- One of two hinged covers on a network jack. Squeezed together, they press a wire cap home, complete the metal screen and anchor the cable.
- Datum, shut: x, y from the cable axis, z from the jack's face; this cover fills x > 0.
- Body: pivot seats Ø1.85 at x 7.5, z 15, y ±6.0 to ±7.25, entered from inside; shut stop at z 15.8 near x 0; earthing pips to y ±7.45 at x 3.8 to 4.4.
- Cap: x ±8.8, y ±7.12, back at z 26.9; pushes back with 100 N.
- Opposite cover: two sprung prongs at y ±6.25, undersides near z 31.1, with windows 1.5 wide whose far edge is at x 6.98 on the underside; lips 0.5 long reach over the seam at y 7.5 to 7.8.
- Insulating film on the back wall: 12.6 × 6 × 0.15.
- Cable: 6 to 8 mm, held by a tie, 50 N.
- Room: y ±9.2. Yearly need: 500,000.

It must screen, hinge and carry 100 N in walls of 0.77 mm at the sides and 0.9 mm at the back, 0.7 mm behind the film, which suits a nickel-plated zinc die casting.

- Cast pivots of Ø1.7 point inward and save two pins.
- The pressing face lies at z 26.92, just behind the shut cap.
- Two lugs, 1.1 wide and 0.98 tall, enter the windows with 0.08 to spare at the hooking face. That face is undercut by 10°, so a pull draws the prongs down. It looks along x, the way the die opens, so it needs no slide.
- A step along the side walls' edges at the seam takes the other cover's lips.
- The half collar has a 9.4 bore, a flange that keeps the tie on, and seven teeth 0.25 high that grip jacket and screen.
- A recess 0.2 deep places the film below the surface.
- A relief between pressing wall and rear wall avoids a thick block of zinc.

CAD program (FreeCAD, mm):

```python
"""Catch wing."""

from math import radians, sqrt, tan

import FreeCAD as App
import Part
from FreeCAD import Vector

SIDES = (1, -1)
CAST_DRAFT = 1
CAST_SLOPE = tan(radians(CAST_DRAFT))
PLAY, FIT, CORNER_R = 0.1, 0.05, 0.4
CHEEK_Z = 15.8
PIVOT_X = 7.5
PIVOT_Z = 15
PIVOT_Y = 6.1
PIVOT_D = 1.7
BACK_X, INSIDE_X, WING_Y, WING_INNER_Y, PRESS_Z = 9.9, 9, 8.25, 7.35, 26.92
LIP_X = 0.5
LIP_Y = 7.85
LIP_Z = (16, 29.2)
SEAM = 0.04
TONGUE_Z = 13.45
TONGUE = [(SEAM, CHEEK_Z), (2.9, CHEEK_Z), (5.9, TONGUE_Z), (8.5, TONGUE_Z), (BACK_X, 15.2)]
INNER_R, RECESS_Y, RECESS_Z, RECESS_DEEP = 1.2, 6.45, (18.4, 25.6), 0.2
COLLAR_R, COLLAR_OUTER_R, COLLAR_TOP, FLANGE_R, FLANGE_Z, FLANGE_EDGE = 4.7, 5.5, 37.4, 6.6, 36.5, 0.25
TEETH, TOOTH_PITCH, TOOTH_Z, TOOTH_HIGH, TOOTH_R = 7, 0.9, 34.6, 0.25, (0.36, 0.08)
CATCH_BACK_Z, CATCH_TOP, CATCH_BEVEL_X, CATCH_COLLAR_X, SHOULDER_R = 18, 30.5, 2.2, 3.3, 1.2
RELIEF_X, RELIEF_Z = 5.2, (28, 29.2)
NOTCH_X, NOTCH_Y, BARREL_X, BARREL_R = 5.9, 5, 5.5, 4.35  # the collar's round root
LUG_X, LUG_Y, LUG_W, LUG_TOP, UNDERCUT = 6.9, 6.25, 1.1, 31.48, 10  # the lugs stand tall, and are undercut like the windows, so that a pull draws the prongs down
LUG = [(5, CATCH_TOP), (6.3, LUG_TOP), (LUG_X, LUG_TOP), (LUG_X - (LUG_TOP - CATCH_TOP) * tan(radians(UNDERCUT)), CATCH_TOP)]


def pad(xs, ys, z0, z1):
    """A rectangle at z0, extruded to z1."""
    return Part.makeBox(xs[1] - xs[0], ys[1] - ys[0], z1 - z0, Vector(xs[0], ys[0], z0))


def outline(points):
    """A flat face within a closed polygon."""
    return Part.Face(Part.makePolygon([*points, points[0]]))


def profile(points, y0, y1):
    """An outline in x and z, extruded from y0 to y1."""
    return outline([Vector(x, y0, z) for x, z in points]).extrude(Vector(0, y1 - y0, 0))


def plan(half, z0, z1):
    """An outline in x and y, mirrored about the x axis and extruded from z0 to z1."""
    whole = half + [(x, -y) for x, y in reversed(half)]
    return outline([Vector(x, y, z0) for x, y in whole]).extrude(Vector(0, 0, z1 - z0))


def round_edges(solid, radius, x, z):
    """Fillet the edges whose middle lies at x and z."""
    edges = [
        e for e in solid.Edges
        if abs(e.CenterOfMass.x - x) < 1e-5 and abs(e.CenterOfMass.z - z) < 1e-5
    ]
    return solid.makeFillet(radius, edges)


def both(size):
    return -size, size


def wing_outside():
    return [(-1, WING_Y + CAST_SLOPE), (BACK_X, WING_Y - BACK_X * CAST_SLOPE)]


def wing_inside():
    return [(-1, WING_INNER_Y + (PIVOT_X + 1) * CAST_SLOPE), (INSIDE_X, WING_INNER_Y - (INSIDE_X - PIVOT_X) * CAST_SLOPE)]


def wing_shell(side_view, back_z):
    """Two side walls and a back, with the pivots, hollow up to the face that presses the cap."""
    ceiling = [(INSIDE_X, PRESS_Z), (-1, PRESS_Z + (INSIDE_X + 1) * CAST_SLOPE)]
    room = round_edges(plan(wing_inside(), back_z, COLLAR_TOP), CORNER_R, INSIDE_X, (back_z + COLLAR_TOP) / 2)
    below = round_edges(profile([(-1, 0), (INSIDE_X, 0), *ceiling], *both(WING_Y)), INNER_R, INSIDE_X, PRESS_Z)
    room = room.common(below).fuse(
        plan([(x, WING_INNER_Y + abs(x - PIVOT_X) * CAST_SLOPE) for x in (-1, PIVOT_X, BACK_X)], 0, back_z)
    )
    shoulder_z = max(z for x, z in side_view if x == BACK_X)
    shell = round_edges(profile(side_view, *both(WING_Y)), SHOULDER_R, BACK_X, shoulder_z)
    outside = round_edges(plan(wing_outside(), 0, COLLAR_TOP), CORNER_R, BACK_X, COLLAR_TOP / 2)
    shell = shell.common(outside).cut(room)
    shell = shell.cut(pad((INSIDE_X, INSIDE_X + RECESS_DEEP), both(RECESS_Y), *RECESS_Z))
    for s in SIDES:
        pivot = Part.makeCylinder(
            PIVOT_D / 2, LIP_Y - PIVOT_Y, Vector(PIVOT_X, s * PIVOT_Y, PIVOT_Z), Vector(0, s, 0)
        )
        shell = shell.fuse(pivot)
    return shell


def collar(edge_x, foot_z):
    """Half of the cable entry, with a flange that keeps a cable tie on."""
    section = [(COLLAR_R, foot_z), (COLLAR_OUTER_R, foot_z), (COLLAR_OUTER_R, FLANGE_Z), (FLANGE_R, FLANGE_Z + FIT),
               (FLANGE_R, COLLAR_TOP - FIT), (COLLAR_R + FLANGE_EDGE, COLLAR_TOP), (COLLAR_R, COLLAR_TOP - FLANGE_EDGE)]
    ring = outline([Vector(0, r, z) for r, z in section]).revolve(Vector(0, 0, 0), Vector(0, 0, 1), 360)
    rim = [e for e in ring.Edges if isinstance(e.Curve, Part.Circle) and abs(e.Curve.Radius - FLANGE_R) < 1e-5]
    ring = ring.makeFillet(FLANGE_EDGE, rim)
    return ring.cut(pad((-2 * FLANGE_R, edge_x), both(2 * FLANGE_R), 0, 2 * COLLAR_TOP))


def collar_teeth():
    """A row of teeth inside the collar."""
    teeth_y = [(k - (TEETH - 1) / 2) * TOOTH_PITCH for k in range(TEETH)]
    teeth = []
    for y in teeth_y:
        base = Vector(sqrt(COLLAR_R**2 - y**2) + TOOTH_HIGH, y, TOOTH_Z)
        teeth.append(Part.makeCone(*TOOTH_R, 2 * TOOTH_HIGH, base, Vector(-1, 0, 0)))
    return teeth


side_view = [*TONGUE, (BACK_X, CATCH_TOP - (BACK_X - LUG_X) * CAST_SLOPE), (LUG_X, CATCH_TOP), (CATCH_BEVEL_X, CATCH_TOP), (SEAM, LIP_Z[1])]
barrel = Part.makeCylinder(BARREL_R, 2 * COLLAR_TOP, Vector(BARREL_X, 0, -COLLAR_TOP))
barrel = barrel.rotated(Vector(BARREL_X, 0, 0), Vector(0, 0, 1), 180)
notches = plan([(NOTCH_X, NOTCH_Y), (BACK_X, NOTCH_Y + PLAY)], RELIEF_Z[0], CATCH_TOP).cut(barrel)
# relief between the pressing wall and the rear wall
draft = (RELIEF_X - LIP_X) * CAST_SLOPE
relief = plan([(LIP_X, WING_INNER_Y), (RELIEF_X, WING_INNER_Y - draft)], 0, COLLAR_TOP).common(
    profile(
        [(LIP_X, RELIEF_Z[0]), (RELIEF_X, RELIEF_Z[0] + draft), (RELIEF_X, RELIEF_Z[1] - draft), (LIP_X, RELIEF_Z[1])],
        *both(WING_Y),
    )
)
# the bore's seam lies at -x, in the open
bore = Part.makeCylinder(COLLAR_R, 2 * COLLAR_TOP, Vector(0, 0, -COLLAR_TOP))
bore = bore.rotated(Vector(0, 0, 0), Vector(0, 0, 1), 180)

wing = wing_shell(side_view, CATCH_BACK_Z)
wing = wing.cut(pad((0, LIP_X + SEAM), both(LIP_Y + SEAM), 0, CATCH_TOP))  # step for the other wing's lips
wing = wing.cut(relief)
wing = wing.cut(pad((0, CATCH_COLLAR_X), both(NOTCH_Y), sum(RELIEF_Z) / 2, CATCH_TOP))
wing = wing.cut(bore)
wing = wing.cut(notches)
wing = wing.fuse(collar(CATCH_COLLAR_X, CATCH_TOP))
for s in SIDES:
    wing = wing.fuse(profile(LUG, s * LUG_Y - LUG_W / 2, s * LUG_Y + LUG_W / 2))
wing = wing.removeSplitter()
wing = wing.fuse(collar_teeth())

result = wing
Part.show(result)
```
